Please design the rear wall of a small vacuum airlock, one per cabinet, 100 a year. The airlock is pumped to 68 kPa below ambient several times a day, and the wall must not leak.

Measure from the box's centreline and its underside. The box is of 20 mm acrylic, open at the rear, 300 mm wide and 295 mm high inside, and its floor and roof are the lowest and highest 20 mm of its 335 mm height. On the left the wall meets the flat face of an end wall at -150 mm. On the right the box's own side wall runs from 150 to 170 mm; beyond it, at 211 mm, stands an upright plate that should be braced from here. A bracket with a bottle, 0.65 kg in all and 47 mm out, hangs outside on two M4 screws at ±25 mm, 35 mm up; 10 mm of each screw enters the wall. Room temperature to 40 °C.

Since the box is acrylic, an acrylic wall can be cemented to it and needs no seal. Thickness comes from the vacuum. Over the 300 x 295 mm opening, taken as simply supported, 20 mm gives about 0.29 x 0.068 x 295² / 20² = 4.3 MPa. At 10 mm it would be four times that, too much for cemented acrylic under repeated load.

The plate is 361 x 335 mm. In height it covers the full edges of floor and roof, so each joint is 20 mm wide and the vacuum presses it together. In width it runs from the end wall at -150 mm past the box to the upright plate at 211 mm, and so braces it without another piece.

The two M4 threads are blind: 11 mm of thread, with the tap drill's hole ending at 12.75 mm. That takes the 10 mm of screw and leaves 7 mm of solid acrylic, so no screw can open a leak. The plate is routed and tapped with its outside up.

The model, in CadQuery:

```python
"""Lock back. x is from the box's centreline, y from 65 mm below its underside; z = 0 is the outside face, and z runs into the box."""

import cadquery as cq

T = 10
LOCK_W = 442
THICK = 20
LOCK_IN = 150
SILL_Z = 85
CEILING_Z = 380
BUBBLER_Z = 100
BUBBLER_SCREWS = (-25, 25)
PITCH = {3: 0.5, 4: 0.7, 5: 0.8, 6: 1, 10: 1.5}


def tap(body, points, size, depth):
    """A blind thread, and the tap drill's hole beyond it."""
    return (
        body.copyWorkplane(cq.Workplane("XY"))
        .pushPoints(points)
        .circle(size / 2)
        .cutBlind(depth)
        .pushPoints(points)
        .circle((size - PITCH[size]) / 2)
        .cutBlind(depth + 2.5 * PITCH[size])
    )


SIDE_X = LOCK_W / 2 - T
BOX_ZS = SILL_Z - THICK, CEILING_Z + THICK

plate = (
    cq.Workplane("XY")
    .moveTo((SIDE_X - LOCK_IN) / 2, sum(BOX_ZS) / 2)
    .rect(SIDE_X + LOCK_IN, BOX_ZS[1] - BOX_ZS[0])
    .extrude(THICK)
)

result = tap(plate, [(x, BUBBLER_Z) for x in BUBBLER_SCREWS], 4, 11)
```
